Sheets of this shape are stacked 130 mm long to make a servomotor's stator. Sizes are from the centre of the sheet.
- Rotor: 55 mm across, turning at 3000 rpm. It has six magnet poles, each covering 50 of its 60 degrees and sending about 2.3 mWb into the stack.
- Winding: nine coils, so 18 equal coil sides, evenly spaced with the first at 10 degrees. Each side is 80 wires of 0.82 mm over the enamel, entered from the bore, in a 0.25 mm lining.
- Housing: aluminium, bore 100.00 to 100.02 mm. The stack must grip it up to 120 °C without other fastening, and must enter it at 180 °C.
- Fixtures must be able to line the sheets up.
- 1,040,000 sheets a year.

Three pole pairs at 3000 rpm give 150 Hz, so the iron must be thin and low in loss. I use M400-50A, 0.5 mm thick, and over a million sheets a year pay for a progressive die.

The teeth have parallel sides 5 mm apart. A pole's flux spreads over two and a half of them: 2.3 mWb / (2.5 x 5 x 130 mm²) = 1.4 T. Half of it returns behind the slots through 7.1 mm, at about 1.25 T.

Each slot runs from 29 to 43 mm with a round floor and has 95 mm², for 42 mm² of wire. Its mouth is 2.4 mm wide, so the wires pass easily.

The 56 mm bore leaves 0.5 mm of air. The outside is 100.2 mm, +0.06/-0.04. That is at least 0.138 mm tight, still grips at 120 °C, and clears the housing's bore at 180 °C. One notch, 4 mm wide, clocks the sheets. It lies behind a tooth, where the iron is deepest.

The part in CadQuery (millimetres):

```python
"""Stator lamination."""

import math
import cadquery as cq

STATOR_D, STATOR_BORE = 100, 56
SHRINK_FIT = 0.2
SHEET_T = 0.5
SLOTS, TOOTH_W, SLOT_MOUTH, SLOT_TOP, SLOT_FLOOR = 18, 5, 2.4, 29, 43
NOTCH_W, NOTCH_FLOOR, NOTCH_ANGLE = 4, 48.5, 100  # behind a tooth; it clocks the sheets in the stacking and shrinking fixtures
SLOT_PITCH = 360 / SLOTS


def tan(degrees):
    return math.tan(math.radians(degrees))


def polar(r, degrees):
    return r * math.cos(math.radians(degrees)), r * math.sin(math.radians(degrees))


def slot_half_width(x):
    return x * tan(SLOT_PITCH / 2) - TOOTH_W / 2 / math.cos(math.radians(SLOT_PITCH / 2))


def slot_shape(top):
    """A slot on the x axis, between parallel teeth, with a round floor."""
    along_x, across = polar(SLOT_R, 90 + SLOT_PITCH / 2)
    x = SLOT_FLOOR - SLOT_R + along_x
    mouth_x = STATOR_BORE / 2 - 2
    return (
        cq.Workplane("XY")
        .moveTo(x, across)
        .lineTo(top, slot_half_width(top))
        .lineTo(top, SLOT_MOUTH / 2)
        .lineTo(mouth_x, SLOT_MOUTH / 2)
        .lineTo(mouth_x, -SLOT_MOUTH / 2)
        .lineTo(top, -SLOT_MOUTH / 2)
        .lineTo(top, -slot_half_width(top))
        .lineTo(x, -across)
        .threePointArc((SLOT_FLOOR, 0), (x, across))
        .close()
        .extrude(SHEET_T)
    )


SLOT_R = slot_half_width(SLOT_FLOOR) / tan(45 + SLOT_PITCH / 4)
SLOT_ANGLES = [SLOT_PITCH * (k + 0.5) for k in range(SLOTS)]

sheet = (
    cq.Workplane("XY")
    .circle((STATOR_D + SHRINK_FIT) / 2)
    .circle(STATOR_BORE / 2)
    .extrude(SHEET_T)
)

slot = slot_shape(SLOT_TOP)
for angle in SLOT_ANGLES:
    sheet = sheet.cut(slot.rotate((0, 0, 0), (0, 0, 1), angle))

notch = (
    cq.Workplane("XY")
    .box(4, NOTCH_W, SHEET_T, centered=(True, True, False))
    .translate((NOTCH_FLOOR + 2, 0, 0))
    .rotate((0, 0, 0), (0, 0, 1), NOTCH_ANGLE)
)

result = sheet.cut(notch)
```
